- Job: close the upper face of a welded box link in a robot arm, between its two side plates. Datum: lower pin at x = 0, link centreline y = 0.
- Side plates: 110 deep, 12 thick. Their inner faces lie at y = ±72 up to x = 170, ±88 from 250 to 685, and ±64 from 745 to 795, with straight runs between.
- A cross wall stands inside the box at x = 750 to 754.
- A coupling arm pinned at x = 0 rises through this face. It is 90 wide and 60 deep, and leans between 38° and 141° from the +x direction.
- Beyond x = 830 the next arm sweeps through.
- A cable clip's M5 screw on the opposite wall, at (235, 17), is tightened through this face.
- Load: 15 kN along the link, and about 500 N m of twist as the robot swings.
- Painted after welding. 100 a year.

With the wall opposite, this one turns two loose side plates into a closed tube, which is what resists twist. Even at the narrowest place the shear is small: 500 N m / (2 x 140 x 105 mm) = 17 N/mm, about 4 MPa in 4 mm plate. So I take 4 mm S235, cut by laser to the sides' inner outline and welded along both edges.

The plate runs from the lower pin to x = 770. That covers the cross wall, so it can be welded all round, and stays 60 mm short of the sweeping arm.

At the lower end a cut-out 104 mm wide lets the coupling arm through with 7 mm a side. Leaning furthest forward, the arm crosses this face at about x = 120; the cut-out runs to 190. Its inner corners have a 30 mm radius, to spare the plate a notch. Beside it, strips 20 mm wide carry the wall on to the pin.

A 16 mm hole at (235, 17) admits the key.

CAD program (CadQuery, mm):

```python
"""Front link top."""

import math
import cadquery as cq


def polar(length, angle, start=(0, 0)):
    return start[0] + length * math.cos(math.radians(angle)), start[1] + length * math.sin(math.radians(angle))


RATIO = 6
AB = 200
UPPER = (RATIO - 1) * AB
LINK_H, LINK_T, LINK_BEND, WEB_T, FORK = 110, 12, 20, 4, 84
FRONT_ROWS = [(-LINK_H / 2, FORK), (170, FORK), (250, 100), (685, 100), (745, 76), (795, 76), (845, FORK), (UPPER + LINK_H / 2, FORK)]
FRONT_WEB = (0, 770)
WEB_NOTCH = (190, 104)  # half length and width of the cut-out for the coupling arm; beside it the plate runs on to the lower pin
ARM_BORE = 18
CLIPS = {32: (25, 19), 22: (19, 14), 18: (17, 12), 13: (15, 9.5), 8: (12, 7)}
LINK_CLIP_IN = (235, 0)


def clip_screw(bore, place, heading):
    """A clip's screw lies to the left of the bundle's heading."""
    return polar(CLIPS[bore][0], heading + 90, place)


def bends(path, thickness, radius):
    """For a sheet that lies to the left of path: each bend's centre, the heading before it, its angle and its inner radius."""
    found = []
    for a, b, c in zip(path, path[1:], path[2:]):
        before, after = (math.degrees(math.atan2(q[1] - p[1], q[0] - p[0])) for p, q in ((a, b), (b, c)))
        angle = (after - before + 180) % 360 - 180
        reach = radius + thickness * (angle > 0)
        start = polar(-reach * math.tan(math.radians(abs(angle)) / 2), before, b)
        found.append((polar(reach, before + math.copysign(90, angle), start), before, angle, radius))
    return found


def side_path(rows):
    return [(x, -half) for x, half in rows]


def link_web(rows, ends, thickness=WEB_T):
    """Fills the room between the two sides of a link."""
    path = side_path(rows)
    plan = cq.Workplane("XY").moveTo(path[0][0], 0).lineTo(path[0][0], path[0][1] + LINK_T)
    for centre, heading, angle, radius in bends(path, LINK_T, LINK_BEND):
        r, start = radius + (0 if angle > 0 else LINK_T), heading - math.copysign(90, angle)
        arc = [polar(r, start + angle * share, centre) for share in (0, 0.5, 1)]
        plan = plan.lineTo(*arc[0]).threePointArc(arc[1], arc[2])
    half = plan.lineTo(path[-1][0], path[-1][1] + LINK_T).lineTo(path[-1][0], 0).close().extrude(thickness)
    room = (
        cq.Workplane("XY")
        .box(ends[1] - ends[0], 4 * FORK, thickness, centered=(False, True, False))
        .translate((ends[0], 0, 0))
    )
    return half.mirror("XZ", union=True).intersect(room).clean()


def front_web(ends, thickness):
    notch = cq.Workplane("XY").rect(2 * WEB_NOTCH[0], WEB_NOTCH[1]).extrude(thickness).edges("|Z").fillet(30)
    return link_web(FRONT_ROWS, ends, thickness).cut(notch)


# for the key to the clip below
key_hole = cq.Workplane("XY").moveTo(*clip_screw(ARM_BORE, LINK_CLIP_IN, 0)).circle(16 / 2).extrude(WEB_T)

result = front_web(FRONT_WEB, WEB_T).cut(key_hole)
```
